Four of these a vehicle, 240 a year, run high and low along both flanks of an indoor 5 t carrier and hold its covers and doors. Measured from the vehicle's middle (x outward, y rearward), they are welded to bulkheads at y ±356 to ±366, and the low ones also to a floor edge at x 700. The covers are 1.9 mm sheet with outer faces at x 797, folded inward at 1.9 mm inside radius, and take M8 screws at x 716, y −740, −590, −300, −110, 420, 590 and 740. A flat door, 405 wide and centred on y 135, lies in the same face with M6 screws at y −25 and 295. Two 0.45 kg sensors hang under each high one by M5 screws at x 751 and 777, 40 either side of y ±560. Each low one takes an M16 towing eye at x 750, y 135, pulled outward with 1.6 kN.

One laser-cut S355 plate can serve all four places if it works either way up. It is 1,540 mm long and 15.88 mm thick. That thickness gives the M16 eye nearly a full diameter of thread, and leaves 4.9 mm of steel on each side of the M6 threads, which are cut 12 mm deep into the outer edge.

The outer edge stands at x 789.4, which keeps it 5.7 mm behind the covers' inner face and so clear of their folds. Over 385 mm at the door it steps out to x 795.1, where the flat door lies against it.

The M8 and M16 threads go right through. The eight sensor holes are 5.5 mm and countersunk on both faces, so the same plate turned over fits the left side. The towing thread is simply unused in the high position. Threads are cut after welding, when the rail has stopped moving.

The part in build123d (millimetres):

```python
"""Side rail."""

from functools import cache
from build123d import *

SIDES = (1, -1)


def corners(width, depth, x=0, y=0):
    return [(x + a * width / 2, y + b * depth / 2) for a in SIDES for b in SIDES]


SHEET = 1.9
PLATE_16 = 15.88
PITCH = {3: 0.5, 4: 0.7, 5: 0.8, 6: 1, 8: 1.25, 10: 1.5, 12: 1.75, 16: 2, 20: 2.5}  # ISO 261 coarse
CLEAR = {3: 3.4, 4: 4.5, 5: 5.5, 6: 6.6, 8: 9, 10: 11, 12: 13.5, 16: 17.5}  # ISO 273 medium
SUNK_HEAD = 2.24  # ISO 10642: the head is 2.24 d across
TOW_X = 750
TOW_THREAD = 16
RAIL_X, RAIL_END, RAIL_SCREW_X = 700, 770, 716
RAIL_SCREWS = (-740, -590, -300, -110, 420, 590, 740)
SIDE_X, BAND_Z = 797, 365
DOOR_Y, DOOR_W = 135, 405
SKIRT_Z = 55
BEND_R = 2 * SHEET  # outside
SILL_Z = SKIRT_Z + SHEET
RAIL_TOP = BAND_Z - SHEET
DOOR_SCREWS = [(DOOR_Y + s * 160, z) for s in (-1, 1) for z in (SILL_Z + PLATE_16 / 2, RAIL_TOP - PLATE_16 / 2)]
DOOR_THREAD = (6, 12)
FLANK_X = 764
FLANK_Y = 560
SCANNER_SCREWS = corners(80, 26)
X = Vector(1, 0, 0)
Z = Vector(0, 0, 1)


def toward(point, way):
    """A place at the point with its z axis along the way: a screw put there has its head on that side."""
    return Location(Plane(origin=point, z_dir=way))


def turned(*profile, axis=Axis.Z):
    """A body of revolution from its half section: (radius, height) about z, or (length, radius) about x."""
    with BuildPart() as body:
        with BuildSketch(Plane.XZ):
            Polygon(*profile, align=None)
        revolve(axis=axis)
    return body.part


@cache
def tapped(size, depth):
    """A blind thread going down from z = 0, drilled three pitches deeper."""
    core, floor = round(size - PITCH[size] + 0.01, 1) / 2, depth + 3 * PITCH[size]
    return turned((0, 0), (size / 2, 0), (size / 2, -depth), (core, -depth), (core, -floor), (0, -floor - 0.6 * core))


FLANK_FIXINGS = [(FLANK_X + v, s * FLANK_Y + u) for s in SIDES for u, v in SCANNER_SCREWS]


@cache
def make_side_rail():
    """Upper and lower, right and, turned over, left. It stands out to the door, which is screwed to its edge.
    The flank's scanners hang under the upper one; the lower one takes a towing eye."""
    edge, pad = SIDE_X - 2 * BEND_R, DOOR_W / 2 - 10
    with BuildPart() as rail:
        with BuildSketch():
            Polygon((RAIL_X, -RAIL_END), (edge, -RAIL_END), (edge, DOOR_Y - pad - 6), (SIDE_X - SHEET, DOOR_Y - pad), (SIDE_X - SHEET, DOOR_Y + pad),
                    (edge, DOOR_Y + pad + 6), (edge, RAIL_END), (RAIL_X, RAIL_END), align=None)
            with Locations(*[(RAIL_SCREW_X, y) for y in RAIL_SCREWS]):
                Circle(8 / 2, mode=Mode.SUBTRACT)  # M8
            with Locations((TOW_X, DOOR_Y)):
                Circle(TOW_THREAD / 2, mode=Mode.SUBTRACT)  # M16
        extrude(amount=PLATE_16 / 2, both=True)
        with Locations(*[toward((x, y, s * PLATE_16 / 2), Z * s) for s in SIDES for x, y in FLANK_FIXINGS]):
            CounterSinkHole(CLEAR[5] / 2, SUNK_HEAD * 5 / 2, PLATE_16, counter_sink_angle=90)
        with Locations(*[toward((SIDE_X - SHEET, y, 0), X) for y in sorted({y for y, _ in DOOR_SCREWS})]):
            add(tapped(*DOOR_THREAD), mode=Mode.SUBTRACT)
    return rail.part


result = make_side_rail()
```
